Four quadcopter arms are clamped under this deck, and the electronics stand on it. From a point midway between the motors (x left, y aft), M3 screws come from below and must find thread here at (±10, -38), (±10, -18), (±4.5, -45.5) and (±4.5, -10.5); over the last four, live parts hang 5.6 mm above the arms' top faces and need 2 mm clear. M3 screws pass through to posts at (±12.5, -52.5), (±12.5, -3) and (±10, 43), and 3 mm locating pins stand at (±3.5, -38) and (±3.9, -20.2). A video unit has M2 screws at (±12.75, 7.75) and (±12.75, 33.25), and a 15 x 20 mm heat conductor passes at (0, 20.5). Front motor leads rise just outboard of (±25, -49), capacitor leads at (±7, -54). Each arm levers upward with up to 1.5 N m. Yearly need: 5,000.

Thread cut in laminate would strip, so this 3 mm routed sheet takes knurled steel nuts in eight holes of 4.2 mm. Their 4.68 mm knurls cut their own grooves, which keep them from turning.

Under the live parts a nut's 1.5 mm body would use up most of the air gap. Those four holes therefore get pockets, 6 mm wide and 1.4 mm deep. The floor left is 1.6 mm, since the nut asks for at least 1.53 mm of laminate. The nut then stands only 0.1 mm proud, and insulating film can cover it.

Lobes reach out over the arms to take their upward push. The front lobes are notched for the motor leads, and the front edge is set back for the capacitor's. The window is 15.6 x 20.6 mm, 0.3 mm clear of the heat conductor all round. Posts and pins get 3.1 mm holes, so that the pins locate the deck as it is lowered on.

CAD program (CadQuery, mm):

```python
"""Middle plate."""

import math
import cadquery as cq

PLATE_T = 3
M3_CLOSE = 3.1
M2_CLEAR = 2.2
PRESS_NUT_HOLE = 4.2
NUT_POCKET_D, NUT_FLOOR_T = 6, 1.6  # the root screws' nuts are sunk in the deck, clear of the speed controller
FRONT_POST, MIDDLE_POST, REAR_POST = (12.5, -52.5), (12.5, -3), (10, 43)
POSTS = [FRONT_POST, MIDDLE_POST, REAR_POST]
STACK_Y, STACK_PITCH = -28, 20  # 20 x 20 flight stack pattern
FRONT_STACK, REAR_STACK = (STACK_PITCH / 2, STACK_Y - STACK_PITCH / 2), (STACK_PITCH / 2, STACK_Y + STACK_PITCH / 2)
FRONT_ROOT_SCREW, REAR_ROOT_SCREW = (4.5, -45.5), (4.5, -10.5)
PLATE_CORNER = 1.2
WINDOW_CORNER = 1
FRONT_SLOT, REAR_SLOT = 0, 20  # degrees from x, on the left side: the way in which each arm slides out, and from its locating pin to its stack screw
DOWEL_AT = 6.5
FRONT_LOBE = [(14.5, -57.5), (18, -53.6), (26.5, -54.2), (29.1, -44.6), (18, -39.5), (15.5, -35)]
REAR_LOBE = [(15.5, -24.5), (31, -2.8), (23.3, 3.4), (17.5, -2)]
WIRE_NOTCH = [(27.3, -54.5), (24.2, -51.3), (25.6, -46.3), (30, -44.8)]  # the front motor leads rise here
DECK_GUSSET = [(19, 3.4), (16, 7)]  # behind the rear arm
LEAD_NOTCH = [(7.5, -53), (9, -57.5)]  # the capacitor's leads rise here
MIDDLE_OUTLINE = [*LEAD_NOTCH, *FRONT_LOBE[:2], *WIRE_NOTCH, *FRONT_LOBE[-2:], *REAR_LOBE[:-1], *DECK_GUSSET, (16, 40), (16.5, 43), (16.5, 46), (13, 48)]
VIDEO_Y = 20.5
VIDEO_PITCH = 25.5
SINK_BOSS = (15, 20)
SINK_PLAY = 0.3


def both(*points):
    """Each place on the left side, and its twin on the right."""
    return [(side * x, *rest) for x, *rest in points for side in (1, -1)]


def whole(half):
    """A symmetric outline from its left half."""
    return [*half, *((-x, y) for x, y in reversed(half))]


def shape(points, corner):
    """A polygon with its corners rounded."""
    return cq.Sketch().polygon([*points, points[0]]).vertices().fillet(corner).reset()


def polar(radius, angle):
    return radius * math.cos(math.radians(angle)), radius * math.sin(math.radians(angle))


VIDEO_HOLES = both((VIDEO_PITCH / 2, -VIDEO_PITCH / 2), (VIDEO_PITCH / 2, VIDEO_PITCH / 2))
STACK_NUTS, ROOT_NUTS = both(FRONT_STACK, REAR_STACK), both(FRONT_ROOT_SCREW, REAR_ROOT_SCREW)
DOWELS = both(*(tuple(a - b for a, b in zip(screw, polar(DOWEL_AT, slot))) for screw, slot in ((FRONT_STACK, FRONT_SLOT), (REAR_STACK, REAR_SLOT))))


def plate(outline, thickness, windows, holes):
    sheet = cq.Workplane("XY").placeSketch(shape(outline, PLATE_CORNER)).extrude(thickness)
    for window in windows:
        sheet = sheet.cut(cq.Workplane("XY").placeSketch(shape(window, WINDOW_CORNER)).extrude(thickness))
    for diameter, places in holes.items():
        sheet = sheet.faces(">Z").workplane(origin=(0, 0, 0)).pushPoints(places).hole(diameter)
    return sheet


MIDDLE_HOLES = {M3_CLOSE: both(*POSTS) + DOWELS, PRESS_NUT_HOLE: STACK_NUTS + ROOT_NUTS, M2_CLEAR: [(x, y + VIDEO_Y) for x, y in VIDEO_HOLES]}
SINK_WINDOW = whole([(SINK_BOSS[0] / 2 + SINK_PLAY, VIDEO_Y + way * (SINK_BOSS[1] / 2 + SINK_PLAY)) for way in (-1, 1)])

deck = (
    plate(whole(MIDDLE_OUTLINE), PLATE_T, [SINK_WINDOW], MIDDLE_HOLES)
    .faces(">Z")
    .workplane(origin=(0, 0, 0))
    .pushPoints(ROOT_NUTS)
    .hole(NUT_POCKET_D, PLATE_T - NUT_FLOOR_T)
)

result = deck
```
